Two motor controllers stand side by side in a vehicle's dry electrics bay, and each pole of the 52 V supply has to reach both; 400 conductors a year, two per vehicle. From the midpoint between the controllers, their M6 terminals lie 205 mm to either side, all at one height. The positive feed bolts on with M8 at 70 mm to one side. The negative needs M8 points at 70 mm on both sides, for the battery and for a converter. The two poles run parallel, 35 mm between centrelines, and can rise to about 95 V after a stop at top speed. The continuous current is 105 A. The bay shakes, and warm air passes through it.

A flat copper bar joins the terminals and needs no crimps. It is laser cut from 4 mm sheet, 24 mm wide and 434 mm long, then tinned so that the bolted faces don't tarnish.

The narrowest section is beside the 9 mm feed hole: (24 - 9) x 4 = 60 mm2, which carries 105 A at 1.75 A/mm2. The full section runs at 1.1 A/mm2, so the bar adds little heat.

Two bars 24 mm wide on 35 mm centres leave 11 mm of air between the poles. Both M8 holes are cut in every bar, though the positive uses only one, so a single part serves both poles and can't be fitted the wrong way round. The M6 holes are 6.6 mm. The corners are rounded to 4 mm.

Both bars are bare. With the bay open, a spanner dropped across the 11 mm can short the battery, and 95 V is well above the 60 V d.c. that is usually taken as safe to touch. An insulating cover over both, bolt heads included, is therefore asked of the bay's designer, and no vehicle is switched on without it. Together the bars take up 434 x 59 mm, so the cover measures 440 x 65 mm outside, which leaves room for 2 mm walls and 1 mm of play all round. It needs 14 mm of clear height above the bars, where a 4 mm thick feed, a washer and an M8 head take up about 12. It clips under the bars' outer long edges between the controllers, and these are left plain for it. Its sides reach 8 mm down past the bars, so that no finger gets at their edges, with notches only where the feeds leave. That stops 2 mm above the controllers' cases; between the cases the sides go down 15 mm, past the M8 bolts, which stand out below by up to 12. A 5 mm hole over one bolt head of each bar lets a test probe in: the cover comes off only once the bars have been measured dead. Between the controllers the bars stay open from below, so no hand reaches under them before then either.

The part in FreeCAD (millimetres):

```python
"""Busbar."""

import FreeCAD as App
import Part
from FreeCAD import Vector

CLEAR = {3: 3.4, 4: 4.5, 5: 5.5, 6: 6.6, 8: 9, 10: 11, 12: 13, 16: 16.4}
CONTROLLER_X = 205
BAR_W, BAR_T, BAR_FEED_X = 24, 4, 70


def make_busbar():
    length = 2 * CONTROLLER_X + BAR_W
    bar = Part.makeBox(length, BAR_W, BAR_T, Vector(-length / 2, -BAR_W / 2, 0))
    corners = [
        e
        for e in bar.Edges
        if abs(e.Vertexes[0].Point.z - e.Vertexes[1].Point.z) > BAR_T / 2
    ]
    bar = bar.makeFillet(4, corners)
    holes = []
    for x, d in ((CONTROLLER_X, 6), (BAR_FEED_X, 8)):
        for hole_x in (-x, x):
            holes.append(
                Part.makeCylinder(CLEAR[d] / 2, BAR_T + 2, Vector(hole_x, 0, -1))
            )
    return bar.cut(holes)


result = make_busbar()
Part.show(result)
```
